A diffusion pump's jets are a stack of loose pieces. This one carries vapour up to the top jet and forms the ring jet below it. The datum is the flat top of the stage underneath.

- Stage underneath: 68 mm neck; a 48.4 mm vapour bore opens in its top. Twelve 7 mm ports in the neck, centred 13 mm below the datum, feed the ring jet, which must blow down and outward. Between 19 and 25 mm below the datum the neck widens to a body of 80 mm.
- A drip shield lies 59 mm below the datum.
- Above: a plug seats at 77 mm, with a spigot 30.8 mm in diameter and 4 mm long.
- Another drip shield, 40.35 mm bore, is fixed to this part at 35 mm.
- The stack is held together with up to 280 N.
- Vapour at up to 240 °C; taken apart for washing; 400 a year.

Both tasks fit in one spun shell of 1 mm 304, which avoids a joint between vapour tube and jet skirt.

The upper part is a tube of 38 mm bore and 40 mm outside, which suits the drip shield. It widens to 48 mm at its foot, to meet the bore below. A flat shoulder then rests on the lower stage, and a short collar of 68.7 mm bore centres it with 0.35 mm a side. It lifts off without tools.

Below the collar the skirt opens at 26° to a 102 mm mouth, 40 mm under the datum. At the ports it stands 3.8 mm off the neck, so vapour leaving them is turned down and outward. It clears the 80 mm body below them by 3.4 mm. The mouth stays 19 mm above the lower drip shield.

The top turns in to a 31 mm hole that centres the plug's spigot. Inside corners have 3 mm radii for spinning.

The model, in CadQuery:

```python
"""Second stage, drawn upside down: z = 0 is the inner face of its top, and z runs down to the mouth.
The brief's datum lies at z = 76."""

import math

import cadquery as cq

JET_T = 1
SECOND_STAGE = [(15.5, 0), (19, 0), (19, 58), (24, 76), (34.35, 76), (34.35, 82), (51, 116)]


def strip(line, thickness, radius):
    """The section of a sheet that lies to the right of a line with rounded corners."""
    points = [cq.Vector(x, y) for x, y in line]
    ways = [(q - p).normalized() for p, q in zip(points, points[1:])]
    rights = [cq.Vector(w.y, -w.x) * thickness for w in ways]

    # the ends of the line and of its corner arcs, on both faces of the sheet
    near = [points[0]]
    far = [points[0] + rights[0]]
    for i, corner in enumerate(points[1:-1]):
        setback = radius * math.tan(ways[i].getAngle(ways[i + 1]) / 2)
        start = corner - ways[i] * setback
        end = corner + ways[i + 1] * setback
        near += [start, end]
        far += [start + rights[i], end + rights[i + 1]]
    near.append(points[-1])
    far.append(points[-1] + rights[-1])

    s = cq.Workplane("XZ").moveTo(near[0].x, near[0].y)
    for side in (near, far[::-1]):
        if side is not near:
            s = s.lineTo(side[0].x, side[0].y)
        for start, end in zip(side[1:-1:2], side[2:-1:2]):
            s = s.lineTo(start.x, start.y).tangentArcPoint((end.x, end.y), relative=False)
        s = s.lineTo(side[-1].x, side[-1].y)
    return s.close()


inside = SECOND_STAGE
thickness = JET_T

result = strip(inside, thickness, 3 * thickness).revolve(360, (0, 0, 0), (0, 1, 0))
```
